Four spacers in each delivery robot, 8,000 a year, hold a castor's mounting plate 66.2 mm above the base plate and tie the two together. Each is clamped end to end by one M8 screw from below, which enters it by 12.6 mm, and one from above, which enters by 13.7 mm; both lie on the spacer's own axis. A pair may be pushed or pulled with about 200 N when the robot crosses a sill, and the swivelling castor sweeps to within 15 mm of the nearest axis. The robot works indoors, and a fitter must be able to hold the spacer while the screws are drawn tight.

Hexagon bar gives the fitter flats for a spanner without any milling, so I saw the post from 19.05 mm aluminium bar and tap both ends. The length, 66.18 mm, is the distance between the plates.

Strength does not set the size. The ring round the thread has 314 − 50 = 264 mm², so even the whole 200 N on one post gives less than 1 MPa. What counts is the metal round the M8 thread, 5.5 mm at the flats, and a broad end face that keeps the plates square. The corners reach 11 mm from the axis, clear of the castor's 15.

The threads are 17 mm deep in 21 mm holes, so neither screw bottoms. That leaves 24 mm of solid bar in the middle.

CAD program (CadQuery, mm):

```python
"""Short post."""

import math
import cadquery as cq

BOTTOM_T = 3.42
POST_AF = 19.05
WHEEL_D = 140
AXLE_AF = 14
AXLE_Z = WHEEL_D / 2
ARM_H = 38.1
ARM_Z0 = AXLE_Z - AXLE_AF / 2 + 0.5  # underside of the drive wheel's arm, above the floor; the castor's plate rests level with the arm's top, ARM_Z1
ARM_Z1 = ARM_Z0 + ARM_H
BOTTOM_Z = 32
BOTTOM_TOP = BOTTOM_Z + BOTTOM_T

length = ARM_Z1 - BOTTOM_TOP

bar = cq.Workplane("XY").polygon(6, POST_AF / math.cos(math.radians(30))).extrude(length)
for end in ("<Z", ">Z"):
    bar = bar.faces(end).workplane().cboreHole(6.8, 8, 17, depth=21)

result = bar
```
